The oil level of a vacuum pump is read through a flat glass in the end wall of its oil box. This part holds the glass in and shows the least and the most oil. All positions are from the glass's centre.

- Glass: upright, round-ended, 72 x 28 mm, over a wall opening of 60 x 16 mm.
- Gasket: lies on the glass, 3 mm wide round its edge and 1.5 mm thick, and must be pressed flush with the box's pad, which leaves it 1.2 mm.
- Pad: about 81 x 37 mm, with four 10 mm bosses tapped M4 at 20 mm to each side and 20 mm up and down.
- Oil marks: 3 mm and 20 mm above centre.

The squeezed gasket pushes back with an estimated 500 mm² x 0.8 N/mm² = 400 N. Oil at 0.5 bar adds at most 1,848 mm² x 0.05 N/mm² = 92 N. Expect oil drips, damp air and frequent wiping. Yearly need: 3,000.

A flat frame does this job, so I laser cut it from 2.5 mm stainless 304 and deburr it. Damp air and wiping then cannot spoil a coating at the cut edges.

The outline, 82 x 52 mm with 14 mm corners, covers the pad and its four bosses. The window repeats the wall's 60 x 16 mm opening. That leaves a 6 mm lip over the glass, which backs the full width of the 3 mm gasket.

The oil marks are notches in the window's sides, 2 mm high, cut in the same pass; they cannot wear off. They go 3 mm deep and stop at the gasket's inner edge.

About 500 N round 166 mm of gasket is 3 N/mm. Between screws 40 mm apart, the 18 mm strip beside the window bends by 5 x 3 x 40⁴ / (384 x 193,000 x 23.4) = 0.02 mm. That is little against the gasket's 0.3 mm of squeeze. The screw holes are 4.5 mm, for M4.

The model, in build123d:

```python
"""Bezel, y upward. The origin is on the pump shaft's line, 50 mm below the glass's centre; DECK is the top of the pump's block, level with that centre."""

from build123d import *

SIGHT_Y = 50
WINDOW = (60, 16)
GLASS = (72, 28)
BEZEL_T = 2.5
BEZEL_SCREWS = [(x, SIGHT_Y + y) for x in (-20, 20) for y in (-20, 20)]
DECK = 50

with BuildPart() as bezel:
    with BuildSketch():
        with Locations((0, SIGHT_Y)):
            RectangleRounded(52, GLASS[0] + 10, 14)
            SlotOverall(*WINDOW, rotation=90, mode=Mode.SUBTRACT)
        with Locations((0, DECK + 3), (0, DECK + 20)):  # notches at the least and the most oil
            Rectangle(WINDOW[1] + 6, 2, mode=Mode.SUBTRACT)
        with Locations(*BEZEL_SCREWS):
            Circle(4.5 / 2, mode=Mode.SUBTRACT)
    extrude(amount=BEZEL_T)

result = bezel.part
```
